In a camera positioner, a base turns round a fixed hollow spindle. This part rides on the base, holds an angle sensor beside the spindle and turns the moving half of a slip ring. Heights are from the base's top; x and y from the pan axis.
- Base: two M3 threads at x 36, y ±19.
- Sensor: 15 × 28 × 7 mm, 12 g, lying from x 21 to 36 with its underside at 46; two screw holes at x 32, y ±10.
- Slip ring: a tube of 8 mm on the axis, ending at a height of 60.
- The spindle ends at 53. A gear on it has a radius of 26 mm, from 34 to 44 high.
- Loads are the sensor's weight and the slip ring's slight drag.
- The case is closed and dry. 40 a year.

The loads are tiny; what counts is reaching two places round a gear and a spindle. A milled bracket would be mostly chips and a folded one would need several bends, so it is sintered in PA12 in one piece.

A column, 16 × 28 mm, rises from a 4 mm foot to the sensor's seat. Its inner face is at x 28, which clears the gear by 2 mm. Behind the sensor a narrower post goes on up and carries a 4 mm thick finger across to the axis. The finger's underside is at 56, so it passes 3 mm above the spindle.

An 8.3 mm hole takes the slip ring's tube with room for glue. The sensor's screws cut their own thread in 2.3 mm pilot holes, 10 mm deep. The foot is 48 mm wide, so its two M3 screws stand beside the column, where a driver reaches them.

The part in CadQuery (millimetres):

```python
"""Ring bracket. The base's top is at z = 58; x and y are from the pan axis."""

import cadquery as cq

CLEAR = {3: 3.4, 4: 4.5, 5: 5.5, 6: 6.6, 8: 9, 10: 11}
CASE_Z = 48
BASE_T = 10
PAN_WORM_Z = 97
WORM_RATIO = 50
MODULE = 1
WORM_WHEEL_R = WORM_RATIO * MODULE / 2


def level(z):
    return cq.Workplane("XY", origin=(0, 0, z))


def brick(x, y, z):
    """A box between two values on each axis."""
    return cq.Workplane("XY", origin=(x[0], y[0], z[0])).box(
        x[1] - x[0], y[1] - y[0], z[1] - z[0], centered=False
    )


PILOT = 2.3  # for a 2.9 thread-forming screw
PAN_CLIP_Z = PAN_WORM_Z + 5
SPINDLE_TOP = PAN_WORM_Z + 14
BASE_TOP = CASE_Z + BASE_T
BRACKET_SCREWS, READER_SCREWS = [(36, -19), (36, 19)], [(32, -10), (32, 10)]
READER_Z, BRACKET_TOP = PAN_CLIP_Z + 2, SPINDLE_TOP + 7

bracket = (
    brick((28, 44), (-24, 24), (BASE_TOP, BASE_TOP + 4))
    .union(brick((WORM_WHEEL_R + 3, 44), (-14, 14), (BASE_TOP, READER_Z)))
    .union(brick((37, 44), (-6, 6), (READER_Z, BRACKET_TOP)))
    .union(brick((-8, 44), (-6, 6), (BRACKET_TOP - 4, BRACKET_TOP)))
    .copyWorkplane(level(BRACKET_TOP))
    .pushPoints([(0, 0)])
    .hole(8.3, 4)
    .copyWorkplane(level(BASE_TOP + 4))
    .pushPoints(BRACKET_SCREWS)
    .hole(CLEAR[3], 4)
    .copyWorkplane(level(READER_Z))
    .pushPoints(READER_SCREWS)
    .hole(PILOT, 10)
)

result = bracket
```
